Close the outer end of a small aircraft's right wing with a rounded cap that continues the wing's surface without a step. The wing ends in a section 256 mm long and 12% thick, slightly cambered, with a flat 4 mm end rib that stops 184 mm behind the leading edge. Behind the rib swings the aileron, whose end lies 4 mm inboard of the rib's outer face. Measured from the leading edge there, the rib has two 12.2 mm holes at 36 and 143 mm, on the section's middle line. At 4 g the air loads the cap with about 10 N, and it may brush the ground when the aircraft lands by parachute. It lives outdoors in sun and rain. The cap may add up to 60 mm to the span. Sixty right-hand caps are needed a year.

Sixty a year of one hand do not pay for a mould with curves in both directions, so I print the cap in PA12 powder and paint it against the sun.

It reaches 47 mm out. The leading edge draws back by 36 mm over that length and the thickness falls to 30%, which rounds the end off. The inner end has the wing's own section, so the surfaces meet flush, with 0.15 mm left for glue.

Inside it is hollow, with walls of about 1.5 mm. The cavity is open towards the wing, so loose powder falls out, and the rib closes it later, but only as far as 184 mm behind the leading edge. The cavity runs on to 221 mm; with its mouth open all the way, the last 37 mm would have no rib over them and rain would get in beside the aileron. So a wall 2 mm thick closes the mouth from 180 mm to its rear end. It laps the rib's end by 4 mm, where the glue seals it, and the powder still leaves by the rest. Nose and trailing edge stay solid, because they are too thin to hollow and are the first to be knocked. The outermost 10 mm is solid too.

Two 12 mm pegs, 4 mm long, enter the rib's holes and place the cap while the glue sets. A solid bridge 4 mm thick lies behind each peg, where the cavity would otherwise leave it without a root.

CAD program (FreeCAD, mm):

```python
"""Right wing tip.

x = 0 is the wing's root, y runs aft and z up. The end rib's outer face lies at x = -1560, the leading edge there at y = 1064.
"""

import FreeCAD as App
import Part
from FreeCAD import Vector
import math

GLUE = 0.15  # bond line under a skin
RIM = 0.09  # each half skin stops this short of its parting plane
THIN = 4
SHELL = 1.5  # the cap takes only its thickness, for its walls
WING_SKIN = 2
SKIN = 1  # flaps and ailerons too
WING_END = (1560, 1064, 1255, 1320)
CAMBER, THICKNESS = 0.02, 0.11  # NACA 2411
WING_TIP = ((0, 0, 0, 1), (22, 8, -3, 0.95), (38, 18, -3, 0.76), (47, 36, 6, 0.28))
PEG = 12


def steps(a, b, count):
    return [a + (b - a) * k / count for k in range(count + 1)]


def block(x0, x1, y0, y1, z0, z1):
    return Part.makeBox(x1 - x0, y1 - y0, z1 - z0, Vector(x0, y0, z0))


def curve(points):
    spline = Part.BSplineCurve()
    spline.interpolate(Points=points, Parameters=[float(k) for k in range(len(points))])
    return spline.toShape()


def closed(first, second):
    """The outline between two edges that go the same way."""
    ends = ((first.firstVertex().Point, second.firstVertex().Point),
            (first.lastVertex().Point, second.lastVertex().Point))
    start, end = ([Part.makeLine(a, b)] if (a - b).Length > 1e-4 else [] for a, b in ends)
    return Part.Wire([first, *end, second, *start])


def foil_point(x, t, side, depth, ends, thickness=THICKNESS):
    """A point of the NACA section, thickened by an allowance for the wing's skin, at t squared of the chord, on the upper (side 1) or lower face, that deep under it."""
    lead, trail = ends
    u = t * t
    half = 5 * thickness * (0.2969 * t - 0.126 * u - 0.3516 * u ** 2 + 0.2843 * u ** 3 - 0.1036 * u ** 4)
    camber = CAMBER * (1 - ((u - 0.4) / (0.4 if u < 0.4 else 0.6)) ** 2)
    laminate = (SKIN + RIM) * u + 4 * (WING_SKIN - SKIN) * u * (1 - u)
    point = Vector(x, lead + u * (trail - lead), (camber + side * half) * (trail - lead) + side * laminate)
    if depth:
        way = foil_point(x, t + 1e-4, side, 0, ends, thickness) - foil_point(x, t - 1e-4, side, 0, ends, thickness)
        way.normalize()
        point = point + Vector(0, way.z, -way.y) * (side * depth)
    return point


def foil_z(y, side):
    """The bond line under the fixed panel's skin, at the end rib."""
    x, lead, _, trail = WING_END
    depth = WING_SKIN + GLUE
    aim = y
    for _ in range(3):
        t = math.sqrt(max(aim - lead, 0.01) / (trail - lead))
        aim += y - foil_point(x, t, side, depth, (lead, trail)).y
    return foil_point(x, t, side, depth, (lead, trail)).z


def foil_middle(y):
    return round((foil_z(y, 1) + foil_z(y, -1)) / 2, 1)


def foil_wire(x, ends, thickness, depth=0, span=(0, 1)):
    return closed(*(curve([foil_point(x, t, side, depth, ends, thickness) for t in steps(*span, 16)]) for side in (1, -1)))


def tip_pegs():
    """Where they enter the last rib."""
    _, lead, _, trail = WING_END
    return [(y, foil_middle(y)) for y in (round(lead + share * (trail - lead)) for share in (0.14, 0.56))]


def make_left_wing_tip():
    x, lead, hinge, trail = WING_END
    x += GLUE
    centres = tip_pegs()
    body = Part.makeLoft([foil_wire(x + out, (lead + a, trail - b), THICKNESS * share) for out, a, b, share in WING_TIP], True, False, False, 8)
    room = Part.makeLoft([foil_wire(x + out - 1, (lead + a, trail - b), THICKNESS * share, SHELL, (0.16, 0.93)) for out, a, b, share in WING_TIP[:3]], True, True)
    wall = block(x - 2, x + 2, hinge - 11, trail, -30, 30)  # closes the mouth behind the end rib, which stops 7 mm ahead of the hinge line
    bridges = [block(x - 2, x + THIN, y - PEG / 2 - 1, y + PEG / 2 + 1, -30, 30) for y, _ in centres]  # a bridge under each peg
    room = room.cut([wall, *bridges])
    pegs = [Part.makeCylinder(PEG / 2, THIN + 1, Vector(x - THIN, y, z), Vector(1, 0, 0)) for y, z in centres]
    return body.cut(room).fuse(pegs).removeSplitter()


shape = make_left_wing_tip()

result = shape.mirror(Vector(0, 0, 0), Vector(1, 0, 0))
Part.show(result)
```
